Job: carry the inner end of a track's top roller off the hull side, and keep mud away from its bearing.

From the hull side's outer face, the roller's end lies 52 mm out. Flush with it sits a sealed ball bearing, 17 mm bore and 40 mm outside, whose inner ring is about 24 mm across. A fixed pin of 16.98 mm runs through hull side and bearing. Between this piece and the bearing goes a shim, 24 mm across and nominally 2 mm thick, with 0.2 mm of end play. The outer ring turns and must touch nothing.

The tight upper run of the track presses on the roller with up to 2.6 kN, half of it at this end. We need 300 a year.

Without support the pin would stand free for 52 mm, and 1.3 kN at the bearing would make it flex. A long boss on the hull side carries it almost up to the roller. It is turned from S355 bar, since it is round throughout and has to be welded on.

The length is 52 less shim and play, 49.8 mm. The bore of 17.3 mm lets the pin slide through by hand.

The end does two jobs. A nose 24 mm across and 1 mm long presses through the shim on the inner ring alone. Behind it, the full 44 mm face overlaps the 40 mm bearing and leaves a gap of 3.2 mm to the roller, so that mud doesn't strike the bearing's seal directly. The same 44 mm gives a broad foot for the weld.

The part in build123d (millimetres):

```python
"""Inner top boss."""

from build123d import *

PIN_PLAY = 0.3
END_PLAY = 0.2
SHIM = 2  # chosen from 0 to 4 at assembly: it takes up what the welded frames stray
TRACK_X = 295
ROLLER_W = 110
TOP_BEARING = (17, 40, 12)
TOP_PIN_D = TOP_BEARING[0]
HULL_OUT = 188
BOSS_D = 44


def half_section(*corners):
    """The half section of a turned piece about Z. Corners are (diameter, z) or (diameter, z, chamfer)."""
    spots = [Vector(c[0] / 2, 0, c[1]) for c in corners]
    points = []
    for k, (corner, spot) in enumerate(zip(corners, spots)):
        neighbours = (spots[k - 1], spots[(k + 1) % len(spots)])
        points += [spot + (n - spot).normalized() * corner[2] for n in neighbours] if len(corner) > 2 else [spot]
    return Face(Wire.make_polygon(points))


length = TRACK_X - ROLLER_W / 2 - END_PLAY - SHIM - HULL_OUT

bore = TOP_PIN_D + PIN_PLAY
with BuildPart() as part:
    revolve(half_section((bore, 0, 0.5), (BOSS_D, 0, 0.5), (BOSS_D, length - 1, 0.5), (24, length - 1), (24, length, 0.3), (bore, length, 0.5)), Axis.Z)

result = part.part
```
